Site terminals on the front of an indoor air conditioner need a cover, 2,000 a year, that one hand swings down by at least 120° for wiring. From the panel's face at the cover's middle, two hinges with knuckles 55 long and 6 across lie 317.5 either side, their axis 86 below and 3 out; fixed end plates, 789 apart over their outer faces, are 166 high near the panel and slope at 39° to 94 high at 48 out. Cleats hold M4 nuts 302 and 333 either side, on a seat that falls outward at 39° through a point 26 out and 65 up, breaker toggles reach 27 out, and the aisle allows 63.

The cover has to close over the end plates and fold well out of the way. It is a single sheet of 1.5 galvanised steel, laser cut, bent twice and powder coated. It weighs 0.79 x 0.219 m² x 1.5 mm x 7.85 = 2.0 kg, light enough for one hand.

The section follows the end plates with 0.5 of play: a 96 high face, 50 out, between two slopes of 39°. That leaves 21 before the breaker toggles. The lower slope also gives the swing. A level underside would meet the panel at about 90°, while this one turns some 130° before it lies against it.

The cover is 790 long, so it just laps both end plates. Four 4.5 holes in the upper slope take the M4 screws, where a screwdriver reaches them from the front. Two notches, 57 long, in the lower edge clear the hinge knuckles. The upper edge stops 0.5 before the panel, so it doesn't scrape the paint.

CAD program (build123d, mm):

```python
"""Cable cover."""

import math
from build123d import *

T = 1.5
CLEAR = {3: 3.4, 4: 4.5, 5: 5.5, 6: 6.6, 8: 9, 10: 11}
COVER_L, COVER_OUT, COVER_BACK, COVER_FACE = 790, 50, 172, 96
X_HINGE, HINGE_L, KNUCKLE = 317.5, 55, 3
COVER_SLOPE = math.atan2((COVER_BACK - COVER_FACE) / 2, COVER_OUT - KNUCKLE)
CLEAT_SCREWS, CLEAT_SCREW_DOWN = (-15.5, 15.5), 31
CUT = Mode.SUBTRACT


def at_x(x):
    return Plane.YZ.offset(x)


def bent_line(points, radii):
    """Straights through the points, with an arc at each corner."""
    points = [Vector(p) for p in points]
    edges, last = [], points[0]
    for a, b, c, r in zip(points, points[1:], points[2:], radii):
        back, on = (a - b).normalized(), (c - b).normalized()
        half = math.radians(back.get_angle(on)) / 2
        start, end = b + back * (r / math.tan(half)), b + on * (r / math.tan(half))
        crown = b + (back + on).normalized() * (r / math.sin(half) - r)
        edges += [Edge.make_line(last, start), Edge.make_three_point_arc(start, crown, end)]
        last = end
    return [*edges, Edge.make_line(last, points[-1])]


def folded(plane, points, t=T, radius=None):
    """Section of a folded sheet: the points follow one face, and the metal lies to their left."""
    radius = radius or t
    near = [Vector(p) for p in points]
    ways = [(b - a).normalized() for a, b in zip(near, near[1:])]
    lefts = [Vector(-w.Y, w.X) for w in (ways[0], *ways, ways[-1])]
    far = [p + (a + b) * (t / (1 + a.dot(b))) for p, a, b in zip(near, lefts, lefts[1:])]
    outside = [a.cross(b).Z > 0 for a, b in zip(ways, ways[1:])]
    edges = bent_line(near, [radius + t * o for o in outside]) + bent_line(far, [radius + t * (not o) for o in outside])
    with BuildSketch(plane) as section:
        make_face([*edges, Edge.make_line(near[0], far[0]), Edge.make_line(near[-1], far[-1])])
    return section.sketch


def circles(plane, d, centres=((0, 0),)):
    with BuildSketch(plane) as sketch:
        with Locations(*centres):
            Circle(d / 2)
    return sketch.sketch


SLOPE_DOWN = Vector(0, -math.cos(COVER_SLOPE), -math.sin(COVER_SLOPE))
SLOPE_OUT = Vector(0, -math.sin(COVER_SLOPE), math.cos(COVER_SLOPE))


def on_slope(down, under=0):
    """y and z of a point so far down the cover's top slope, and so far under its face."""
    p = Vector(0, -KNUCKLE, COVER_BACK / 2) + SLOPE_DOWN * down - SLOPE_OUT * under
    return p.Y, p.Z


SCREW_FACE = Plane((0, *on_slope(CLEAT_SCREW_DOWN)), x_dir=(1, 0, 0), z_dir=SLOPE_OUT)
COVER_SCREWS = [side * X_HINGE + x for side in (-1, 1) for x in CLEAT_SCREWS]

pin = (-KNUCKLE, -COVER_BACK / 2)
with BuildPart() as cover:
    extrude(folded(at_x(0), [on_slope(-2), (-COVER_OUT, COVER_FACE / 2), (-COVER_OUT, -COVER_FACE / 2), pin]), COVER_L / 2, both=True)
    extrude(circles(SCREW_FACE, CLEAR[4], [(x, 0) for x in COVER_SCREWS]), -T, mode=CUT)
    with Locations((-X_HINGE, *pin), (X_HINGE, *pin)):  # notches for the knuckles
        Box(HINGE_L + 2, 2 * KNUCKLE + 1, 2 * KNUCKLE, rotation=(-math.degrees(COVER_SLOPE), 0, 0), mode=CUT)

result = cover.part
```
